Part: the ring between tyre and motor in a driven wheel. Quantity: 20 a year. All positions are along the axle from the tyre's middle.

Outside sits a foam-filled rubber tyre with a free bore of 158.4 mm and a free seat width of 93.6 mm, bonded on. Inside goes the motor's magnet ring, 135.9 mm across and 50 long, complete with its steel back. It is pushed in from the outboard end, glued, and must stop exactly central. A cover closes each end at ±46 mm: a 135.96 mm spigot, 2 mm deep, a 176 mm flange, and six M5 screws on a 148 mm circle.

The motor's peak of 40 N m passes from magnets to tyre. The wheel carries about 300 N and takes knocks of 2.5 kN. The stator inside is 118 mm across. Mud and water reach the outside.

Everything here is concentric, so I turn it from 6061-T6. The magnet ring brings its own steel back, which leaves the rim free to be aluminium.

The bore is 136 mm, for the magnets and both spigots. The outside is 160 mm, so the tyre is stretched by 0.8 mm a side, and the 92 mm length lets the covers squeeze its seat by the same. That leaves a 12 mm wall with the M5 holes in its middle, 3.5 mm of metal on either side. They are tapped 12 mm deep.

A rib, 2 mm high and 4 wide, starts 25 mm inboard of the middle. The magnets stop against it, so their place needs no gauge, and it stays clear of the stator.

The tyre's seat gets a straight knurl for the adhesive to key into. At 40 N m the bond sees only 0.01 MPa. The rim is anodised, with masked areas.

CAD program (FreeCAD, mm):

```python
"""Rim."""

import math

import FreeCAD as App
import Part
from FreeCAD import Vector

RIM_D, RIM_BORE, RIM_HALF, RIM_PCD, RIM_SCREWS = 160, 136, 46, 148, 6
RIM_RIB = 2
HUB_STACK = 50
PITCH = {2.5: 0.45, 3: 0.5, 4: 0.7, 5: 0.8, 6: 1, 8: 1.25, 10: 1.5, 12: 1.75}


def polar(r, angle, z=0):
    return Vector(r * math.cos(math.radians(angle)), r * math.sin(math.radians(angle)), z)


def around(count, first=0):
    return [first + 360 * k / count for k in range(count)]


def chamfered(section):
    """The corners (r, z) of a turned section; a third number chamfers that corner."""
    corners = []
    for before, corner, after in zip(section[-1:] + section[:-1], section, section[1:] + section[:1]):
        point = Vector(corner[0], 0, corner[1])
        if len(corner) == 3:
            for other in (before, after):
                direction = (Vector(other[0], 0, other[1]) - point).normalize()
                corners.append(point + direction * corner[2])
        else:
            corners.append(point)
    return corners


def turned(section):
    """Revolves a section about z."""
    corners = chamfered(section)
    face = Part.Face(Part.makePolygon(corners + corners[:1]))
    return face.revolve(Vector(0, 0, 0), Vector(0, 0, 1), 360)


def ring(bore, outside, z0, z1, edge=0.3):
    """The section of a plain ring with broken edges."""
    return [(d / 2, z, edge) for d, z in ((bore, z0), (outside, z0), (outside, z1), (bore, z1))]


def tapped(at, along, size, depth):
    pitch = PITCH[size]
    return {"at": at, "along": along, "d": round(size - pitch, 1 if size > 10 else 2),
            "depth": depth + 2 * pitch, "tap": size, "tap_depth": depth}


def drill(shape, holes):
    """Cuts holes with their drill points and threads."""
    tools = []
    for hole in holes:
        r, wide = hole["d"] / 2, hole["tap"] / 2
        depth, full = hole["depth"], hole["tap_depth"]
        tool = turned([(0, -1), (wide, -1), (wide, full), (r, full), (r, depth),
                       (0, depth + r / math.tan(math.radians(59)))])
        tool.Placement = App.Placement(hole["at"], App.Rotation(Vector(0, 0, 1), hole["along"]))
        tools.append(tool)
    return shape.cut(tools)


RIM_SECTION = ring(RIM_BORE, RIM_D, -RIM_HALF, RIM_HALF, 0.8) + [
    (RIM_BORE / 2 - rib, -HUB_STACK / 2 - behind)
    for rib, behind in ((0, 0), (RIM_RIB, 0), (RIM_RIB, 2 * RIM_RIB), (0, 2 * RIM_RIB))]
RIM_HOLES = [tapped(polar(RIM_PCD / 2, a, side * RIM_HALF), Vector(0, 0, -side), 5, 12)
             for side in (1, -1) for a in around(RIM_SCREWS)]


def make_rim():
    """The tyre's seat has a straight knurl, DIN 82 RAA 1.6, over its width."""
    return drill(turned(RIM_SECTION), RIM_HOLES)


result = make_rim()
Part.show(result)
```
